- Holds the inner ring of a wrist joint's main bearing on the output hub, and passes the gear's torque to that hub.
- Datum: the hub's rear face, 40 mm across, which is flush with the bearing ring.
- Bearing ring: 40 mm bore, about 52 outside. A shim of 40 to 49 mm lies on it, 0.16 mm thick.
- Hub: a spigot of 15.99 mm stands 7.3 mm out of the face. A friction shim, 0.15 mm thick and up to 39 mm across, lies round it.
- Behind the disc come a second such shim and the gear cup's 4 mm floor, which must sit on at least 2.5 mm of the spigot.
- Eight M3 x 12 screws on a 24 mm circle go through everything; they need 3.5 mm of thread in the hub.
- Peak torque 92 N m; 360 a year.

Thickness is the real choice here. A thick disc bends less between the screws, at 12 mm radius, and the bearing ring outside 20 mm. Screws and spigot set the limit: 12 - 4 - 0.3 - 3.5 leaves 4.2 mm for the thread's sake, and 7.3 - 0.4 - 0.3 - 2.5 leaves 4.1 mm for the gear cup's, with a 0.4 mm chamfer on the spigot. At 4 mm, 3.7 mm of thread remain, and the gear cup still sits on 2.6 mm of the spigot, short of its chamfer.

The outside is 49 mm, which covers the bearing's shim to its edge. That shim is 0.01 mm thicker than the friction shim beside it, so the disc nips the ring lightly and leaves most of the screws' force to the friction faces, which carry the torque.

It is turned from 42CrMo4, so that the screw heads' load and the hard grains of the shims don't crush its faces. The bore is 16.04 mm, free on the spigot, and eight 3.4 mm holes are drilled in a jig.

The model, in build123d:

```python
"""Small clamp disc. z starts at the joint housing's front face and runs toward the gear cup; the hub's rear face, the datum, is at z = 15."""

import math
from collections import namedtuple
from types import SimpleNamespace as Sizes
from build123d import *

DOWN = (0, 0, -1)
PITCH = {2: 0.4, 2.5: 0.45, 3: 0.5, 4: 0.7, 5: 0.8, 6: 1, 8: 1.25, 10: 1.5, 12: 1.75, 16: 2}
CLEAR = {2.5: 2.9, 3: 3.4, 4: 4.5, 5: 5.5, 6: 6.6, 8: 9, 10: 11}
SLIP = 0.04  # play of a pilot
WAVE_GAP = 1
SHIM = 0.15


def drive(**sizes):
    """The sizes of one joint cartridge, with its stations along z, inward from the housing's front face."""
    s = Sizes(**sizes)
    s.z_disc = s.wall + s.bearing[2]
    s.z_cup = s.z_disc + s.disc + 2 * SHIM
    s.z_hub = s.z_cup + s.boss_t - 1
    s.z_tube = s.z_hub - s.tube_seat
    s.z_spline = s.z_cup + s.cup
    s.z_plate = s.z_spline + s.spline_w
    s.z_washer = s.z_plate + s.pilot_h + 1
    s.z_front_ball = s.z_washer + WAVE_GAP
    s.z_motor = s.z_plate + s.plate
    s.z_coils = s.z_motor + 2
    s.z_stack = s.z_coils + (s.coils - s.stack) / 2
    s.z_rear_ball = s.z_coils + s.coils + 1
    s.z_brake = s.z_rear_ball + s.ball[2] + 1
    s.z_board = s.z_brake + s.brake_foot + s.standoff
    s.z_output_ring = s.z_board - READER[2] - READ_GAP - RING_T
    s.z_motor_ring = s.z_output_ring - READ_GAP - RING_T
    s.z_post = s.z_board + BOARD_T + s.post
    return s


BOARD_T = 1.6
RING_T = 3.5
READER = (3.6, 7, 2)
READ_GAP = 0.5
SMALL = drive(name="Small", bearing=(40, 65, 10), wall=5, nose=76, nose_pcd=70.5, nose_m=2.5, nose_n=8, nose_screw=10, nose_pin=3, hub=50, hub_out=5.5, seal=(58, 4), seam=7, disc=4,
              gear=20, cup=21.3, spline=70, spline_w=7.5, pilot=55, spline_pcd=62, spline_m=3, spline_n=12, spline_screw=20, case_flange=0, pitch_d=50.8,
              boss=32, boss_bore=16, boss_t=4, boss_pcd=24, boss_m=3, boss_screw=12, link_pcd=32, link_m=4, link_floor=7, link_screw=14, spot=10, dowel=3, dowel_r=21.5,
              stator=50, stack=18, coils=25, gap_d=35, rotor_bore=26, barrel=55, motor_flange=3, motor_nm=0.54, rpm=4800, rated=52, peak=92, brake_name="Wrist", brake_nm=0.5,
              grams=dict(spline=130, cup=56, wave=78, stator=136, rotor=54, bearing=160),
              ball=(15, 24, 5), ball_name="6802", circlip=False, washer=(20.2, 23.6, 0.3), waves=3, preload=28, seat=14, tight=0.025, flats=13.7, ring_bore=13.5, shaft_bore=12, tube=(11, 9.5), tube_stock=11.5, tube_seat=18, tube_seal=(17, 4), brake=(47, 10.5), brake_foot=2, post_r=23.5, post_m=2.5, standoff=19,
              post=7, board_d=56, ring_d=(34, 22), plate=4, pilot_h=1.5, rear="Wrist", pins=(0,), lead=3, lead_r=22.5, cable=4.5, plug=(7.5, 4, 7.5), plug_r=15.5, plug_pin=1.6, plug_a=15,
              motor_plug=(9, 13.5, 5.2), motor_plug_a=15, peak_a=14, phase_pitch=4.3, motor_at=135, out_at=180)
Holes = namedtuple("Holes", "at along d depth kind lead", defaults=["plain", 0])  # kind: plain, ream, tap, tap through, tap fine, spot; lead: a chamfer at the mouth


def ring_of(pcd, count, z, start=0):
    return [(pcd / 2 * math.cos(a), pcd / 2 * math.sin(a), z) for a in (math.radians(start + k * 360 / count) for k in range(count))]


def facing(at, along):
    return Location(Plane(at, z_dir=along))


def broken(corners):
    """A closed outline in which each corner (r, z, size) is chamfered."""
    outline = []
    for before, here, after in zip(corners[-1:] + corners, corners, corners[1:] + corners[:1]):
        for other in (before, after) if len(here) > 2 else ():
            share = here[2] / math.dist(here[:2], other[:2])
            outline.append((here[0] + (other[0] - here[0]) * share, here[1] + (other[1] - here[1]) * share))
        outline += [here] if len(here) == 2 else []
    return outline


def spun(corners):
    """An outline (r, z) revolved about z."""
    with BuildPart(mode=Mode.PRIVATE) as body:
        with BuildSketch(Plane.XZ):
            with BuildLine():
                Polyline(*broken(corners), close=True)
            make_face()
        revolve(axis=Axis.Z)
    return body.part


def sleeve(bore, d, z0, z1, edge=0):
    return [(r / 2, z, edge) if edge and r else (r / 2, z) for r, z in ((bore, z0), (d, z0), (d, z1), (bore, z1))]


def bores(groups):
    """The room that groups of holes take. A blind thread has its core hole three pitches deeper."""
    rooms = []
    for g in groups:
        outline = sleeve(0, g.d, 0, g.depth)
        if g.kind == "tap":
            core, floor = (g.d - PITCH[g.d]) / 2, g.depth + 3 * PITCH[g.d]
            outline[3:] = [(core, g.depth), (core, floor), (0, floor)]
        if g.lead:
            outline[1:2] = [(g.d / 2 + g.lead, 0), (g.d / 2, g.lead)]
        room = spun(outline)
        rooms += [facing(at, g.along) * room for at in g.at]
    return rooms


def clamp_disc_outline(s):
    return sleeve(s.boss_bore + SLIP, s.hub - 1, s.z_disc + SHIM, s.z_cup - SHIM, 0.3)


def clamp_disc_holes(s):
    return [Holes(ring_of(s.boss_pcd, 8, s.z_cup - SHIM), DOWN, CLEAR[s.boss_m], s.disc)]


corners = clamp_disc_outline(SMALL)
groups = clamp_disc_holes(SMALL)

with BuildPart() as piece:
    add(spun(corners))
    for group in groups:
        add(bores([group]), mode=Mode.SUBTRACT)

result = piece.part
```
